- Backbone of a powered right hip: joins reducer, motor, driver board and cover to the pelvic arm.
- Datum: hip axis; x forward, y up, mm.
- Reducer on the axis: ring of 70 diameter, standing 2.2 proud of its housing, sixteen M3 on a 62 circle. Its input bearing is 19 outside with a 21 x 1 flange, held by a ring with three M3 on a 42 circle. Each circle has a screw on the line to the motor.
- Motor: pilot 20, four M4 on a 60 circle. Its shaft stands 177 from the axis, 19° back from vertical, and must move 4.5 in and 1.5 out for the belt.
- Spacer block to the arm: 45 x 60, centred at (-8, 89), four M6 at 30 x 44. The belt runs over it.
- Board: four M3 at 68 x 38, centred at (-67, 68), turned 103°.
- Cover: screws at (-108, 190), (-6, 192), (22, 46), (-54, 14).
- Load: 250 N sideways, 720 below the axis.
- 50 a year.

One flat plate can hold everything, because reducer, motor and block all end on the same plane. I cut it from 8 mm 7075-T6 by water jet, because a laser can crack this alloy's edges, and mill only what needs fit: the seats and the motor's slots.

The side load bends the plate most at the block's lower edge, 59 mm above the axis. There 250 N x 0.779 m = 195 Nm acts on a section about 118 x 8 mm, which gives some 155 MPa if the full width shares it. It can't: the block holds only 45 mm of that width, and over 45 x 8 mm the same moment gives 406 MPa. The true peak lies between the two. 6061-T6 yields at about 275 MPa, so a plate of it might bend for good under the side load. That is why I chose 7075-T6: it yields at 460 MPa or more, 13% above even the higher figure.

A 70 mm recess, 2 mm deep, centres the reducer's ring, and the bearing seat is on the same axis. The bearing's flange lies in a 0.95 mm well and stands 0.05 mm proud, so its retainer clamps it. Five parallel slots, for pilot and screws, let the motor slide 6 mm along the belt's line. The four M6 holes are countersunk because the belt passes over them.

The model, in FreeCAD:

```python
"""Right hip chassis, of 7075-T6 plate: 6061-T6 might yield at the spacer block's lower edge.

z runs outward along the hip axis from the reducer's output face, so the plate lies between 31.5 and 39.5.
"""

import math
import FreeCAD as App
import Part
from FreeCAD import Vector

BOTH = (-1, 1)
CLEAR = {3: 3.4, 4: 4.5, 5: 5.5, 6: 6.6, 8: 9.0}
SUNK_HEAD = 2.24
LEAD_IN = 0.4
SLIP = 0.02
PELVIS_Z = 983
ARM_COLUMNS, ARM_ROWS = (260, 290, 320), (-44, 0, 44)
LEG_BOLTS = [(x, PELVIS_Z + z) for x in ARM_COLUMNS[:2] for z in ARM_ROWS[:2]]
LEG_X = 283
HIP_Z = 872
BELT_CENTRES = 177
SPLINE_D, SPLINE_Z, SPLINE_WIDTH, SPLINE_CIRCLE, SPLINE_SCREWS = 70, 26, 7.5, 62, 16  # size 20 component set
SPLINE_TOP = SPLINE_Z + SPLINE_WIDTH
CHASSIS_Z, CHASSIS = 31.5, 8
CHASSIS_TOP = CHASSIS_Z + CHASSIS
MOTOR_CIRCLE = 60
MOTOR_PILOT = 20
TENSION = (-4.5, 1.5)  # the motor slides in until the belt lifts over the flanges, and out to tension it
MOTOR_SCREWS = [(i * MOTOR_CIRCLE / 2 * math.sqrt(0.5), BELT_CENTRES + k * MOTOR_CIRCLE / 2 * math.sqrt(0.5)) for i in BOTH for k in BOTH]
BEARINGS = {"6201": (12, 32, 10, 18.4), "608": (8, 22, 7, 12.5), "F6800": (10, 19, 5, 12.9), "686": (6, 13, 5, 8.2)}  # bore, outside, width, inner ring
FLANGE_WELL = (21.5, 0.95)
RETAINER_CIRCLE = 42
RETAINER_SCREWS = 3
DRIVER_HOLES = [(i * 34, k * 19) for i in BOTH for k in BOTH]
HIP_BLOCK_SCREWS = [(x - LEG_X, z - HIP_Z) for x, z in LEG_BOLTS]


class Unit:
    """A kind of drive unit, as on the right leg."""

    def __init__(self, lean, chassis, posts, driver):
        self.lean = lean  # of the line from the joint to its motor
        self.chassis = chassis  # corners with their radii
        self.posts = posts  # screws between chassis and outer shell
        self.driver = driver  # x, y and angle of the board


HIP = Unit(19, [(54, -42, 42), (29, 48, 100), (8, 141, 60), (0, 202, 9), (-50, 207, 60), (-116, 198, 9), (-110, 135, 60), (-82, 17, 12), (-42, 0, 6), (-42, -42, 34)],
           [(-108, 190), (-6, 192), (22, 46), (-54, 14)], (-67, 68, 103))
UP = Vector(0, 0, 1)
DOWN = Vector(0, 0, -1)


def polar(r, angle):
    return r * math.cos(math.radians(angle)), r * math.sin(math.radians(angle))


def circle_of(d, count, start=0):
    return [polar(d / 2, start + 360 * k / count) for k in range(count)]


def turned(x, y, angle):
    c, s = polar(1, angle)
    return x * c - y * s, x * s + y * c


def rounded(corners):
    """A polygon of (x, y, radius) corners, on the chassis' lower face."""
    points = [Vector(x, y, CHASSIS_Z) for x, y, radius in corners]
    arcs = []
    for i, p in enumerate(points):
        radius = corners[i][2]
        u = (points[i - 1] - p).normalize()
        v = (points[(i + 1) % len(points)] - p).normalize()
        half = u.getAngle(v) / 2
        reach = radius / math.tan(half)
        middle = p + (u + v).normalize() * (radius / math.sin(half) - radius)
        arcs.append((p + u * reach, middle, p + v * reach))
    edges = []
    for i, arc in enumerate(arcs):
        edges.append(Part.LineSegment(arcs[i - 1][2], arc[0]).toShape())
        edges.append(Part.Arc(*arc).toShape())
    return Part.Face(Part.Wire(edges))


def bore(d, depth, place, way=DOWN):
    """A flat-bottomed hole, from place along way."""
    return Part.makeCylinder(d / 2, depth, place, way)


def seat(d, depth, place, way=DOWN):
    """A flat-bottomed bore with a lead-in chamfer."""
    lead_in = Part.makeCone(d / 2 + LEAD_IN, d / 2, LEAD_IN, place, way)
    return lead_in.fuse(bore(d, depth - LEAD_IN, place + way * LEAD_IN, way))


def sunk(d, depth, place):
    """A hole for an ISO 10642 screw, whose head is flush."""
    head = SUNK_HEAD * d / 2
    return bore(CLEAR[d], depth, place).fuse(Part.makeCone(head, 0, head, place, DOWN))


def driver_holes(unit):
    x, y, turn = unit.driver
    return [(x + dx, y + dy) for dx, dy in (turned(*hole, turn) for hole in DRIVER_HOLES)]


def motor_slots(unit):
    """The motor's pilot and screws slide in these to tension the belt."""
    slots = [((0, BELT_CENTRES), MOTOR_PILOT + 0.4)] + [(p, CLEAR[4]) for p in MOTOR_SCREWS]
    faces = []
    for (x, y), width in slots:
        r = width / 2
        low, high = y + TENSION[0], y + TENSION[1]
        a, b = Vector(x + r, low, CHASSIS_Z), Vector(x + r, high, CHASSIS_Z)
        c, d = Vector(x - r, high, CHASSIS_Z), Vector(x - r, low, CHASSIS_Z)
        edges = [
            Part.LineSegment(a, b).toShape(),
            Part.Arc(b, Vector(x, high + r, CHASSIS_Z), c).toShape(),
            Part.LineSegment(c, d).toShape(),
            Part.Arc(d, Vector(x, low - r, CHASSIS_Z), a).toShape(),
        ]
        faces.append(Part.Face(Part.Wire(edges)).rotated(Vector(0, 0, 0), UP, unit.lean))
    return faces


unit = HIP
screws = [(x, y, 6) for x, y in HIP_BLOCK_SCREWS]

chassis = rounded(unit.chassis).extrude(UP * CHASSIS)
tools = [slot.extrude(UP * CHASSIS) for slot in motor_slots(unit)]
tools.append(seat(SPLINE_D, SPLINE_TOP - CHASSIS_Z, Vector(0, 0, CHASSIS_Z), UP))
tools.append(bore(*FLANGE_WELL, Vector(0, 0, CHASSIS_TOP)))
tools.append(seat(BEARINGS["F6800"][1] + SLIP, CHASSIS, Vector(0, 0, CHASSIS_TOP - FLANGE_WELL[1])))
for x, y in circle_of(SPLINE_CIRCLE, SPLINE_SCREWS, unit.lean) + unit.posts:
    tools.append(bore(CLEAR[3], CHASSIS, Vector(x, y, CHASSIS_TOP)))
for x, y in driver_holes(unit) + circle_of(RETAINER_CIRCLE, RETAINER_SCREWS, 90 + unit.lean):
    tools.append(bore(3, CHASSIS, Vector(x, y, CHASSIS_TOP)))
for x, y, size in screws:
    tools.append(sunk(size, CHASSIS, Vector(x, y, CHASSIS_TOP)))
for tool in tools:
    chassis = chassis.cut(tool)

result = chassis.removeSplitter()
Part.show(result)
```
